- Hinge bracket that lets a boom tilt up and down on a turning ring.
- Datum: the ring's axis and flat top. The ring is 60 mm across, with two M3 threads at 23 mm radius, 35 degrees each side of the front.
- Hinge axis: level, 48 mm in front of the ring's axis and 10 mm above its top.
- Between the hinge's sides: a block 20 mm wide with a 1 mm shim. A 6 mm axle passes through; at one end its nut bears on an 8 mm spacer, which must slide to clamp the bearings.
- The block's tail, 12 mm wide, reaches 34 mm behind the hinge. It carries two rubber pads, 8 mm long. With the boom 10 degrees down one meets a level stop 13.5 mm above the hinge; at 20 degrees up, the other meets the ring's top.
- Loads: 420 N upward on that stop, 28 mm behind the hinge; or 440 N upward at the hinge.
- A 24 mm collar stands round the ring's axis. Over it is a fixed collar, 59 mm across, with its underside 27 mm above the ring's top; the bracket turns beneath it.
- 2 a year.

One milled piece of 6061-T6 keeps hinge, foot and stop in line. Two 8 mm ears, rounded to a 10 mm radius, leave a 22 mm gap. One ear is bored 6 mm for the axle, the other 8 mm for the sliding spacer, so the nuts load the bearings and don't bend the ears.

Behind the ears an arch spans the tail: 13 mm wide inside, with a 2.5 mm roof. If only 8 mm of its length carries the pad, 420 × 13 / 4 over 8 × 2.5² / 6 gives 164 MPa, below the alloy's yield of about 275 MPa. The tunnel also opens the floor, so the tail can swing down to the ring.

The heel is 6 mm thick and takes two M3 screws. Pulling up at the hinge is their worst case, because the heel ends only 4.8 mm behind them: 440 × 34 / 4.8 = 3.1 kN, or about 1.55 kN each. A class 70 screw yields near 2.3 kN. It holds, but this joint has the yoke's least margin.

The part in OpenSCAD (millimetres):

```openscad
// Yoke. The origin is the middle of the hinge axis; y runs back to the ring's axis, z up, and the ring's top is at z = -10.

$fn = 96;
eps = 0.01;

CLEAR_M3 = 3.4;
LEAD_IN = 0.3;
SHIM_D = 8;
RING_HOLE_R = 23;
RING_HOLE_ANGLE = 35;
PIVOT_OUT = 48;                            // hinge axis from the ring's axis
YOKE_W = 38;
YOKE_GAP = 22;
YOKE_R = 10;
// behind the hinge axis
YOKE_FORK = 15;
YOKE_BACK = 22;
YOKE_HEEL = 34;
YOKE_HEEL_T = 6;
YOKE_BLEND = 4.2;
// over the block's tail
ARCH_W = 19;
ARCH_TOP = 16;
ARCH_BORE = 13;
ARCH_Z = 13.5;
YOKE_SCREWS = [for (s = [-1, 1])
    [s * RING_HOLE_R * sin(RING_HOLE_ANGLE), PIVOT_OUT - RING_HOLE_R * cos(RING_HOLE_ANGLE)]];
AXLE_D = 6;


// A box between two values on each axis.
module block(x, y, z) {
    translate([x[0], y[0], z[0]])
        cube([x[1] - x[0], y[1] - y[0], z[1] - z[0]]);
}

function both(width) = [-width / 2, width / 2];

// A hole up from z = 0, with a lead-in at its mouth.
module bore(d, depth) {
    translate([0, 0, -eps]) {
        cylinder(d = d, h = depth + eps);
        cylinder(r1 = d / 2 + LEAD_IN + eps, r2 = 0, h = d / 2 + LEAD_IN + eps);
    }
}

// The side view: y to the right, z up.
module yoke_outline() {
    offset(r = -YOKE_BLEND) offset(delta = YOKE_BLEND) {
        circle(YOKE_R);
        translate([0, -YOKE_R]) square([YOKE_BACK, 2 * YOKE_R]);
        translate([0, -YOKE_R]) square([YOKE_HEEL, YOKE_HEEL_T]);
    }
}

module yoke() {
    difference() {
        union() {
            rotate([90, 0, 90])
                linear_extrude(YOKE_W, center = true) yoke_outline();
            block(both(ARCH_W), [YOKE_FORK, YOKE_HEEL], [-YOKE_R, ARCH_TOP]);
        }
        block(both(YOKE_GAP), [-YOKE_R - eps, YOKE_FORK], both(2 * YOKE_R + 2 * eps));
        block(both(ARCH_BORE), [YOKE_FORK - eps, YOKE_HEEL + eps], [-YOKE_R - eps, ARCH_Z]);
        translate([-YOKE_W / 2, 0, 0]) rotate([0, 90, 0])
            bore(AXLE_D, YOKE_W / 2);
        // a spacer slides in this ear, so the nuts clamp the inner rings
        translate([YOKE_W / 2, 0, 0]) rotate([0, -90, 0])
            bore(SHIM_D, YOKE_W / 2);
        for (p = YOKE_SCREWS)
            translate([p[0], p[1], -YOKE_R - eps])
                cylinder(d = CLEAR_M3, h = YOKE_HEEL_T + 2 * eps);
    }
}

yoke();
```
